Between the two runner blocks of a linear guide and the carriage above them goes a joining plate, which also feeds the blocks with grease. Datum: the middle of the carriage's flat foot; x along the rail.

- Blocks: tops 20 below the foot, centres at x ±134, steel bodies 70 wide and 80 long. Each has M8 threads on 50 x 50, 13 deep, and a grease port at x ±86.5, y 0.
- Carriage: M8 screws from above at x ±97, ±134 and ±171, y ±32; 8 mm dowels at x ±60, y 28. Grease arrives at x 0, y -43.5.
- Room: 108 wide and 498 long.
- Peak loads, one at a time: 41,440 N down or sideways, 21,000 N up.
- The blocks must line up without adjustment.
- 300 a year.

Both blocks sit in one milled seat, 70.1 wide, between rims 2 deep, so they line up by themselves. Beside each block, three of the carriage's M8 threads cut 5.2 each out of the rim's face, which leaves 80 - 3 x 5.2 = 64.4 to bear. Sideways the rims carry 41,440 / (2 x 64.4 x 2) = 161 MPa at most, before the screws' friction helps. That asks for 6061-T6, milled from flat bar.

The plate is 380 x 100 and 20 thick over the blocks. Eight M8 hold these, with heads sunk so that the foot lies flat and 9 mm of metal under each. An upward pull puts 21,000 / 8 = 2.6 kN on each screw. Twelve M8 threads run right through for the carriage.

Long cross-drillings for grease would need plugs. Instead a groove 4 wide and 2.5 deep is milled into the top, where the foot closes it. It leads from the inlet to both ports, and goes down through 4 mm holes. Recesses 1.6 deep squeeze a 2 mm O-ring round each.

CAD program (CadQuery, mm):

```python
"""Carriage base. Joins the runner blocks to the carriage's foot, which covers its grease groove. Its origin is the middle of its top."""

import cadquery as cq

CLEAR = {4: 4.5, 6: 6.6, 8: 9, 10: 11, 12: 13.5}
lead_in = 0.5
dowel_d = 8
dowel_depth = 11
rail_z = 55
block_w = 70
block_h = 48
block_pattern = 50
block_port_x = 47.5
block_x = 134
block_z = rail_z + block_h
plug_pitch, plug_y = 37, 32
foot_z = 123
access_d = 13.5
riser_y = 43.5
base_l, base_w, base_rim, base_screw_z, block_seat_w = 380, 100, 2, 112, block_w + 0.1
base_dowels = [(-60, 28), (60, 28)]
groove_w = 4
groove_depth = 2.5
o_ring_recess = (10.4, 1.6)
BOTH = (-1, 1)


def grid(dx, dy, x=0, y=0):
    """The four corners of a hole pattern."""
    return [(x + i * dx / 2, y + j * dy / 2) for i in BOTH for j in BOTH]


foot_screws = [(s * block_x + k * plug_pitch, t * plug_y) for s in BOTH for k in (-1, 0, 1) for t in BOTH]
block_screws = [p for s in BOTH for p in grid(block_pattern, block_pattern, s * block_x)]
port_xs = [s * (block_x - block_port_x) for s in BOTH]

thick = foot_z - block_z

block_seat = cq.Workplane("XY", origin=(0, 0, -thick)).rect(base_l, block_seat_w).extrude(-base_rim)

groove = (
    cq.Workplane("XY")
    .slot2D(port_xs[1] - port_xs[0] + groove_w, groove_w)
    .extrude(-groove_depth)
    .moveTo(-groove_w / 2, 0)
    .lineTo(-groove_w / 2, -riser_y)
    .threePointArc((0, -riser_y - groove_w / 2), (groove_w / 2, -riser_y))
    .lineTo(groove_w / 2, 0)
    .close()
    .extrude(-groove_depth)
)

base = (
    cq.Workplane("XY")
    .rect(base_l, base_w)
    .extrude(-(thick + base_rim))
    .cut(block_seat)
    .pushPoints(block_screws)
    .cboreHole(CLEAR[8], access_d, foot_z - base_screw_z)
    .pushPoints(foot_screws)
    .hole(8)
    .pushPoints(base_dowels)
    .cskHole(dowel_d, dowel_d + 2 * lead_in, 90, depth=dowel_depth)
    .pushPoints(base_dowels)
    .hole(dowel_d - 0.2, depth=dowel_depth + 1)
    .cut(groove)
)

underside = cq.Workplane(cq.Plane(origin=(0, 0, -thick), xDir=(1, 0, 0), normal=(0, 0, -1)))
base = (
    base.copyWorkplane(underside)
    .pushPoints([(x, 0) for x in port_xs])
    .cboreHole(groove_w, *o_ring_recess, depth=thick)
)

result = base
```
